A drink spilt on a robot's deck can run into the cable opening. Below that opening lies a plate with two sealed sockets, and this part must close the gap between the two, so that the liquid stays in the well.

- Datum: the opening's centre. The opening is 33 mm long and 62 mm wide.
- The plate's top lies 7 mm under the deck. It reaches 26 mm ahead of the datum.
- Socket flanges, 20 mm across, have their centres 6 mm ahead of the datum and 15 mm to either side.
- Screw heads begin 53 mm to either side.
- The deck is often taken off and laid back, by four screws some way off; it mustn't need a strong pull to close.
- 200 a year, indoors.

The deck comes off for service, so the seal has to recover each time and close under light pressure. That points to soft foam, stuck to the plate and left free against the deck. It must be a closed-cell kind, such as soft EPDM sponge: open cells would soak up the drink and pass it on into the robot, even when squeezed.

I cut it 10 mm thick; the 7 mm gap squeezes it by 30%, which also takes up an uneven deck. The shape is a plain closed frame, die cut in one piece, so there is no joint at a corner for liquid to find.

The hole is 35 × 64 mm, 1 mm back from the deck's opening on every side. The foam therefore doesn't show or catch a plug, and it clears the socket flanges by 1.5 mm. The rim is 7 mm wide, which makes 49 × 78 mm outside: 1.5 mm inside the plate's front edge and well clear of the screw heads. The corners are rounded, 3 mm inside and 10 mm outside, to keep the rim's width the same all the way round.

The model, in build123d:

```python
"""Hatch gasket. Closes the well between socket plate and deck, so that a spill stays out of the robot."""

from build123d import *

HATCH_L = 33
HATCH_W = 62
PAD_R = 3
GASKET_HOLE, GASKET_W, GASKET_T = (HATCH_L + 2, HATCH_W + 2), 7, 10  # squeezed to 7 under the deck

with BuildPart() as gasket:
    with BuildSketch():
        RectangleRounded(*(size + 2 * GASKET_W for size in GASKET_HOLE), PAD_R + GASKET_W)
        RectangleRounded(*GASKET_HOLE, PAD_R, mode=Mode.SUBTRACT)
    extrude(amount=GASKET_T)

result = gasket.part
```
